The fan of a window cleaning robot must make 3.4 kPa of suction at 24,000 rpm. This part is its bladed wheel. Distances are along the shaft from its shoulder, away from the motor.

- Shaft: 4 mm, with a flat 1.5 mm from the axis. An M4 thread starts at 5.6 mm, for a lock nut.
- Rotation: anticlockwise, seen from the motor.
- A separate shroud with a 22 mm inlet will close the blades' open side and be joined to them for good. Its inner face lies at 8.5 mm. The blades must centre it without play.
- Housing: at least 68.7 mm across inside at the wheel, with its ceiling 0.7 mm behind the shoulder. The heads of the motor's three M3 screws hang from the ceiling, 5.6 mm across and on a radius of 12.5 mm; they reach to 1.7 mm.
- Torque: 15 mN m in steady running, 22 mN m at peak.
- The air is damp and carries traces of glass cleaner.
- 100,000 a year.

Speed sets the diameter. At 66 mm the tips run at 83 m/s, and 1.2 x 83² = 8.3 kPa, of which the fan must deliver 41%. The housing leaves about 1.4 mm around it.

Glass-filled nylon is stiff enough for a thin wheel and can be welded to a shroud of the same material. It is injection moulded from the hub outward, so that the fibres lie evenly and the wheel stays round.

Eleven backward-curved blades, 1.2 mm thick and 4.5 mm high, stand on a 1.5 mm plate. The plate's back lies at 2.5 mm, 0.8 mm clear of the screw heads. Where they begin, the passage is π x 27 x 4.5 = 382 mm² before the blades' thickness, close to the inlet's 380 mm². Each blade ends in a wedge 0.5 mm high, which centres the shroud and starts an ultrasonic weld.

The hub is 6 mm long, so the nut clamps it before the thread runs out. Its bore is 0.02 mm tight and has the shaft's flat.

The model, in build123d:

```python
"""Impeller. z = 0 is the plate's bladed face, and z points to the motor; the shaft's shoulder is at z = 4."""

import math
from build123d import *

DRAFT = 0.7  # degrees, on the blades
IMPELLER_D, INLET_D, BLADES, BLADE_T, BLADE_H, BLADE_SWEEP, BLADE_R, IMPELLER_T = 66, 22, 11, 1.2, 4.5, 55, 26, 1.5
SCARF_H, SCARF_ANGLE = 0.5, 25  # the welded joint at the blades' tips
FAN_HUB_D, FAN_HUB_L, FAN_HUB_TOP, FAN_PRESS, FAN_SHAFT_D, FAN_SHAFT_FLAT = 9, 6, 4, 0.02, 4, 1.5
UP = (Align.CENTER, Align.CENTER, Align.MIN)


def drafted(sketch, z0, z1, angle=DRAFT):
    """The sketch drawn from z0 to z1, narrowing on the way."""
    solids = [Solid.extrude_taper(f if f.normal_at().Z > 0 else -f, (0, 0, abs(z1 - z0)), angle) for f in sketch.faces()]
    return [Pos(0, 0, z0) * (s if z1 > z0 else s.mirror(Plane.XY)) for s in solids]


def peg(at, d, z0, z1, angle=DRAFT):
    """A boss or a cored hole, d across at z0, narrowing toward z1."""
    high = abs(z1 - z0)
    return Solid.make_cone(d / 2, d / 2 - high * math.tan(math.radians(angle)), high, Plane((*at, z0), z_dir=(0, 0, z1 - z0)))


def polar(r, degrees):
    return (r * math.cos(math.radians(degrees)), r * math.sin(math.radians(degrees)))


def blades(thickness):
    """Backward-curved for a fan that turns anticlockwise."""
    with BuildSketch() as one:
        with BuildLine():
            middle = RadiusArc((INLET_D / 2 + 2.5, 0), polar(IMPELLER_D / 2 - 1.3, -BLADE_SWEEP), BLADE_R)
        SlotArc(middle, thickness)
    with BuildSketch() as ring:
        with PolarLocations(0, BLADES):
            add(one.sketch)
    return ring.sketch


def scarfs(z):
    """The wedges on the blades' tips, from z down; they centre the shroud without play, and start the ultrasonic weld."""
    return drafted(blades(BLADE_T - 2 * BLADE_H * math.tan(math.radians(DRAFT))), z, z - SCARF_H, SCARF_ANGLE)


def shaft_section(d, flats):
    """A round with a flat at each x."""
    with BuildSketch() as outline:
        Circle(d / 2)
        for x in flats:
            with Locations((x + math.copysign(d / 2, x), 0)):
                Rectangle(d, d, mode=Mode.SUBTRACT)
    return outline.sketch


with BuildPart() as impeller:
    Cylinder(IMPELLER_D / 2, IMPELLER_T, align=UP)
    add([peg((0, 0), FAN_HUB_D, 0, FAN_HUB_TOP - FAN_HUB_L, 5), peg((0, 0), FAN_HUB_D, IMPELLER_T, FAN_HUB_TOP, 5)])
    add(drafted(blades(BLADE_T), 0, -BLADE_H))
    fillet([e for w in impeller.faces().sort_by(SortBy.AREA)[-2].inner_wires() for e in w.edges()], BLADE_T / 3)
    add(scarfs(-BLADE_H))
    extrude(shaft_section(FAN_SHAFT_D - FAN_PRESS, [FAN_SHAFT_FLAT - FAN_PRESS / 2]), amount=FAN_HUB_L, both=True, mode=Mode.SUBTRACT)
    chamfer(impeller.faces().sort_by(Axis.Z)[-1].inner_wires()[0].edges(), 0.3)

result = impeller.part
```
